- This gear sits on a servo motor's shaft and drives the three planet gears of a robot's shoulder reducer.
- All heights count from the motor's flange.
- Shaft: 22 mm, ending at 55, with a 6 mm key from 10 to 38 and an M6 thread in its end. A shaft shoulder and the motor's fixed pilot reach up to 6.5.
- Planets: module 1, 63 teeth, 20° pressure angle, centres 40.5 mm from the axis, teeth from 92 to 104.
- A 40 × 62 × 7 lip seal stands from 9 to 16 and must run on this part. Grease lies beyond it; the motor must stay dry.
- The passage round the part is 46 mm wide from 16 to 28.
- Torque 9.55 N m rated and 22 N m peak, both ways, up to 4,500 rpm.
- 800 a year.

The centre distance fixes the teeth: 2 × 40.5 − 63 = 18 at module 1. They run from 90 to 106, 2 mm past the planets at each end. At peak each mesh carries 22/0.009/3 = 815 N, so the steel is 16MnCr5, hobbed, case-hardened and ground.

The sleeve is 40 mm across from 7 to 60 and serves as the seal's track. Below the teeth the part steps down to 24 and then to a 15 mm neck. That is just under the 15.5 root, so the hob can run out. With its 6.6 mm hole the neck sees about 35 MPa at peak, the highest twist stress in the part.

The 22.02 bore stops on the shaft's end at 55, and a long M6 screw through the teeth clamps it there. That hole could lead grease past the lip seal, so the screw's head needs a sealing washer. The keyway is blind and ends in a 3 mm relief groove, where the slotting tool's chips break off.

CAD program (FreeCAD, mm):

```python
"""Pinion 2."""

import math
import FreeCAD as App
import Part
from FreeCAD import Vector

Z = Vector(0, 0, 1)
PRESS = 0.02
CLEAR = {3: 3.4, 4: 4.5, 5: 5.5, 6: 6.6, 8: 9, 10: 11, 12: 13.5}
BACKLASH = 0.06


def polar(r, angle):
    return Vector(r * math.cos(math.radians(angle)), r * math.sin(math.radians(angle)), 0)


def turned(profile):
    """A solid of revolution from corners (radius, height)."""
    points = [Vector(r, 0, z) for r, z in profile]
    return Part.Face(Part.makePolygon(points + points[:1])).revolve(Vector(0, 0, 0), Z, 360)


def gear_outline(module, teeth, shift=0.0, backlash=BACKLASH):
    """Involute teeth at 20 degrees, one of them on +x."""
    pressure, pitch = math.radians(20), module * teeth / 2
    base, tip, root = pitch * math.cos(pressure), pitch + module * (1 + shift), pitch - module * (1.25 - shift)
    involute = lambda a: math.tan(a) - a
    thick = (module * (math.pi / 2 + 2 * shift * math.tan(pressure)) - backlash) / (2 * pitch)
    half = lambda r: math.degrees(thick + involute(pressure) - involute(math.acos(min(base / r, 1))))
    foot = max(base, root)
    flank = [foot, (foot + tip) / 2, tip]
    edges = []
    for k in range(teeth):
        a, b = 360 * k / teeth, 360 * (k + 1) / teeth
        if foot > root:
            edges.append(Part.LineSegment(polar(root, a - half(foot)), polar(foot, a - half(foot))).toShape())
        edges.append(Part.Arc(*[polar(r, a - half(r)) for r in flank]).toShape())
        edges.append(Part.Arc(polar(tip, a - half(tip)), polar(tip, a), polar(tip, a + half(tip))).toShape())
        edges.append(Part.Arc(*[polar(r, a + half(r)) for r in reversed(flank)]).toShape())
        if foot > root:
            edges.append(Part.LineSegment(polar(foot, a + half(foot)), polar(root, a + half(foot))).toShape())
        edges.append(Part.Arc(polar(root, a + half(foot)), polar(root, (a + b) / 2), polar(root, b - half(foot))).toShape())
    return Part.Face(Part.Wire(edges))


def teeth(g, low, high):
    """The toothed part of a gear."""
    return gear_outline(*g).translated(Vector(0, 0, low)).extrude(Z * (high - low))


def tip_radius(g):
    module, count = g
    return module * (count / 2 + 1)


SUN_2 = (1, 18)  # module, teeth
MOTOR_2 = dict(pilot_h=6, shaft=22, shaft_l=55, key=(6, 28), tip_m=6)
SEAL_40 = (40, 62, 7)
EDGE = 0.5  # chamfer of turned edges


def key_depth(width):
    return 0.6 * width  # DIN 6885: in the shaft


def keyway_to(d, width):
    return d / 2 - key_depth(width) + width + 0.2


def stepped(steps, inside=False):
    """The corners of a stepped outline, its convex edges chamfered."""
    points, way = [], -1 if inside else 1
    for k, (d, a, b) in enumerate(steps):
        r = d / 2
        first = k == 0 or way * (d - steps[k - 1][0]) > 3 * EDGE
        last = k == len(steps) - 1 or way * (d - steps[k + 1][0]) > 3 * EDGE
        points += [(r - way * EDGE, a), (r, a + EDGE)] if first else [(r, a)]
        points += [(r, b - EDGE), (r - way * EDGE, b)] if last else [(r, b)]
    return points


KEYWAY_RELIEF = (3, 0.5)  # a blind keyway ends in a groove, where the slotting tool's chips break off: width, depth beyond the keyway

# An input pinion: keyed on the motor's shaft, which bottoms in it, and held by an axial screw.
# Heights count from the motor's flange.
m, g = MOTOR_2, SUN_2
start, end = m["pilot_h"] + 1, 106
outside = [(SEAL_40[0], start, 60), (24, 60, 74), (15, 74, 90), (2 * tip_radius(g), 90, end)]
width, key_length = m["key"]
bore, keyed, (wide, deep) = m["shaft"] + PRESS, start + key_length + 5, KEYWAY_RELIEF
inside = [
    (bore, start, keyed),
    (2 * (keyway_to(m["shaft"], width) + deep), keyed, keyed + wide),
    (bore, keyed + wide, m["shaft_l"]),
    (CLEAR[m["tip_m"]], m["shaft_l"], end),
]

# sleeve and neck, up to the toothed part
_, a, b = outside[-1]
shank = turned([*stepped(outside)[:-4], (0, a), (0, start)])

# toothed part, the tips chamfered at both ends; the blank's seam lies in a tooth space
r = tip_radius(g)
blank = turned([(0, a), (r - EDGE, a), (r + 1, a + EDGE + 1), (r + 1, b - EDGE - 1), (r - EDGE, b), (0, b)])
blank = blank.rotated(Vector(0, 0, 0), Z, 180 / g[1])
toothed = teeth(g, a - 1, b + 1).common(blank)

piece = shank.fuse(toothed)
piece = piece.cut(turned([*stepped(inside, True), (0, end), (0, start)]))

# keyway
piece = piece.cut(Part.makeBox(keyway_to(m["shaft"], width), width, keyed - start, Vector(0, -width / 2, start)))

result = piece
Part.show(result)
```
